- Holds a 42 mm cable hose where it rises out of a robot's turning disc.
- Datum: centre of the hose's hole, on the plane of a machined pad beside it. The pad is 90 mm wide and runs from 49 to 129 mm from the datum.
- The hose's axis crosses that plane 8 mm from the datum towards the pad, and leans 25° from upright towards the pad.
- It must be gripped about 89 mm above the plane by a bought clamp. The clamp's flat base is 33 mm from the hose's axis, and its two M6 screws stand 60 mm apart across the hose.
- The pad has two M6 threads, 109 mm out and 60 mm apart.
- The hose tugs with up to 200 N in any direction.
- Oil mist and fibre dust; 800 a year, two per robot.

One bent sheet joins the two seats: a foot on the pad and a leg that carries the clamp. Bending the leg through 115° lays it parallel to the leaning hose, so the clamp sits flat and doesn't kink it.

The leg leans over its own foot, so I check the way to the foot's screws. Its top ends 17 mm short of their centres, and a driver comes straight down.

Sheet of 4 mm S235, 84 mm wide, has a modulus of 224 mm³ at the bend. A 200 N tug at 89 mm gives 80 MPa there. The foot sees more at its screws: a tug up and back lifts its front off the pad, with a lever of 105 mm from the grip to the screws, and the two holes leave a modulus of 187 mm³. That gives about 113 MPa, half of the steel's 235 MPa limit. The inside bend radius equals the thickness, which S235 takes without cracking.

The holes are 7 mm for M6, which leaves room to line up the clamp. The part is laser-cut, bent, tumbled and powder coated.

CAD program (FreeCAD, mm):

```python
"""Hose bracket.

The origin is on the pad's plane, 16 mm from the brief's datum towards the pad, which lies along +Y; Z is up.
"""

import math
import FreeCAD as App
import Part
from FreeCAD import Vector

CLAMP = (80, 30, 66)
CLAMP_SCREWS = 60
BRACKET_LEAN, BRACKET_BACK = 25, 60  # hose brackets: the lean, and how far behind it the foot's screws stand
BRACKET, BRACKET_UP = (84, 16, 92, 4), 70

wide, _, high, thick = BRACKET
radius = thick
start = CLAMP[2] / 2 + 2 * thick
end = CLAMP[2] / 2 + BRACKET_BACK + BRACKET[1]
angle = 90 + BRACKET_LEAN


def bend_point(r, turn):
    """The point on the bend at radius r, turned that many degrees up from the foot."""
    a = math.radians(turn)
    return Vector(-wide / 2, start - r * math.sin(a), radius + thick - r * math.cos(a))


lean = math.radians(angle)
up = Vector(0, -math.cos(lean), math.sin(lean))  # along the leg
across = Vector(0, math.sin(lean), math.cos(lean))  # through the leg, from its outer face

outer = [bend_point(radius + thick, t) for t in (0, angle / 2, angle)]
inner = [bend_point(radius, t) for t in (0, angle / 2, angle)]

# The foot, the bend and the leg, from the side
profile = Part.Wire([
    Part.makePolygon([outer[0], Vector(-wide / 2, end, 0), Vector(-wide / 2, end, thick), inner[0]]).Edges[0],
    Part.LineSegment(Vector(-wide / 2, end, 0), Vector(-wide / 2, end, thick)).toShape(),
    Part.LineSegment(Vector(-wide / 2, end, thick), inner[0]).toShape(),
    Part.Arc(*inner).toShape(),
    Part.LineSegment(inner[2], inner[2] + up * high).toShape(),
    Part.LineSegment(inner[2] + up * high, outer[2] + up * high).toShape(),
    Part.LineSegment(outer[2] + up * high, outer[2]).toShape(),
    Part.Arc(*reversed(outer)).toShape(),
])
bracket = Part.Face(profile).extrude(Vector(wide, 0, 0))

# The foot's rounded corners
corners = [e for e in bracket.Edges if abs(e.CenterOfMass.y - end) < 0.01 and abs(e.Length - thick) < 0.01]
bracket = bracket.makeFillet(6, corners)

# Screw holes in the foot and in the leg
holes = []
for x in (-CLAMP_SCREWS / 2, CLAMP_SCREWS / 2):
    holes.append(Part.makeCylinder(7 / 2, thick + 2, Vector(x, CLAMP[2] / 2 + BRACKET_BACK, -1)))
    at = outer[2] + up * BRACKET_UP - across
    holes.append(Part.makeCylinder(7 / 2, thick + 2, Vector(x, at.y, at.z), across))

result = bracket.cut(holes)
Part.show(result)
```
